This disc is the front end of an electronics chassis that slides into the dry hull of an underwater robot. It steers the chassis home and carries the camera's mount.

It must run through a flange bore of 132 mm, and on two rails level with that bore, 22 degrees either side of the bottom. A leak-sensing tape, 8 mm wide and 1 mm thick, is stuck in the bore at the very bottom and must not be scraped.

From the disc's centre: the tray behind it is held by two M3 screws at 17 mm left and right, 20 mm up. The camera mount in front has a round base of 98 mm and eight M3 screws at radius 42, the first at 22.5 degrees. Both sets of screws come from the far side of their own part. A bundle of camera and sensor wires, with its plugs, passes 22 mm below the centre through a 15 mm hole in the mount.

Loads are light. Make 20 a year.

The bore sets the diameter: 131.4 mm leaves 0.3 mm all round, close enough to guide the chassis and loose enough to slide by hand.

A flat laser-cut blank in 5052-H32 is all it needs. At 3.42 mm it holds nearly seven turns of an M3 thread, so all ten screw holes are tapped in the sheet itself and nobody has to hold a nut inside the chassis.

At the bottom edge a notch 14 mm wide and 2.5 mm deep passes over the tape, with 3 mm to spare on each side and about 1.5 mm above it. The notch ends well short of the rails at 22 degrees, so the disc still rides on full edge there.

The wire hole is 22 mm, larger than the mount's 15, so that the wires never bear on the metal edge. The disc is anodised.

The model, in build123d:

```python
"""Chassis disc."""

import math
from build123d import *

PLATE = 3.42
LEAK_NOTCH = (14, 2.5)


def polar(r, angle):
    return r * math.cos(math.radians(angle)), r * math.sin(math.radians(angle))


TAB_HOLES = [(-17, 20), (17, 20)]
DISC_D = 131.4
DISC_WAY = 22
DISC_WAY_AT = (0, -22)
MOUNT_BOLT_R = 42
MOUNT_BOLTS = 8
CUT = Mode.SUBTRACT
MOUNT_SCREWS = [polar(MOUNT_BOLT_R, 360 * (k + 0.5) / MOUNT_BOLTS) for k in range(MOUNT_BOLTS)]

with BuildPart() as piece:
    with BuildSketch():
        Circle(DISC_D / 2)
        with Locations((0, -DISC_D / 2)):  # clears the leak tape
            RectangleRounded(LEAK_NOTCH[0], 2 * LEAK_NOTCH[1], 1.5, mode=CUT)
        with Locations(DISC_WAY_AT):
            Circle(DISC_WAY / 2, mode=CUT)
        with Locations(*MOUNT_SCREWS, *TAB_HOLES):
            Circle(1.5, mode=CUT)
    extrude(amount=PLATE)

result = piece.part
```
